We need a foot that levels the cast bed of a balancing machine on a workshop floor. Ten of them stand in two rows, 600 mm apart along the bed.

- **Bed flange:** 52 mm thick. From below it has a pocket 50 in diameter and 10 deep; above that, an M30 x 1.5 thread runs through the remaining 42 mm.
- **Access:** only from straight above. The bed's way overhangs to 30 mm from the hole's axis.
- **Travel:** from fully drawn in, with the bed's sole on the floor, to 10 mm of lift.
- **Accuracy:** the bed is set level to 0.02 mm per metre.
- **Load:** machine and rotor weigh up to 2000 kg. During levelling two feet may carry nearly all of it, so count on 2000 x 9.81 / 2 = 9.8 kN on one foot.

The floor is dry concrete with metal dust. We build 40 machines a year, which takes 400 feet.

The foot has to lift 9.8 kN in very small steps and be turned from above, so I make it a jack screw with its sole in one piece, turned from free-cutting bar.

- **Thread:** M30 x 1.5 to suit the bed. Between feet 600 apart, 0.02 mm per metre is 0.012 mm, or about 3 degrees of turn. At 10 mm of lift, about 31 mm of thread still bears.
- **Sole:** 48 in diameter and 10 thick, so it disappears into the pocket. It presses on the floor with 9800 / 1810 mm² = 5.4 MPa.
- **Neck:** a run-out 27.7 in diameter lets the thread end cleanly above the sole. It carries 9800 / 603 mm² = 16 MPa.
- **Drive:** a 19 mm hexagon socket, 12 deep, in the top. A key enters straight from above, the only way in. About 3 mm of wall is left at the hexagon's corners.
- **Length:** 52, so that the drawn-in foot ends level with the flange.

CAD program (CadQuery, mm):

```python
"""Levelling foot. A jack screw that is turned from above by a hexagon key"""

import math
import cadquery as cq

LEVEL_D = 30
LEVEL_L = 52
LEVEL_SOLE_D = 48
LEVEL_SOLE_T = 10
LEVEL_KEY = 19
LEVEL_KEY_DEPTH = 12
RELIEF_W = 3

t, neck, pilot, floor = LEVEL_SOLE_T, LEVEL_D - 2.3, LEVEL_KEY + 0.2, LEVEL_L - LEVEL_KEY_DEPTH

foot = (
    cq.Workplane("XZ")
    .polyline([
        (0, 0),
        (LEVEL_SOLE_D / 2, 0),
        (LEVEL_SOLE_D / 2, t - 1),
        (LEVEL_SOLE_D / 2 - 1, t),
        (neck / 2, t),
        (neck / 2, t + RELIEF_W),
        (LEVEL_D / 2, t + RELIEF_W),
        (LEVEL_D / 2, LEVEL_L - 1),
        (LEVEL_D / 2 - 1, LEVEL_L),
        (pilot / 2, LEVEL_L),
        (pilot / 2, floor - 3),
        (0, floor - 6.5),
    ])
    .close()
    .revolve(360, (0, 0), (0, 1))
)

hexagon = (
    cq.Workplane("XY", origin=(0, 0, floor))
    .polygon(6, LEVEL_KEY / math.cos(math.pi / 6))
    .extrude(LEVEL_KEY_DEPTH)
)

result = foot.cut(hexagon)
```
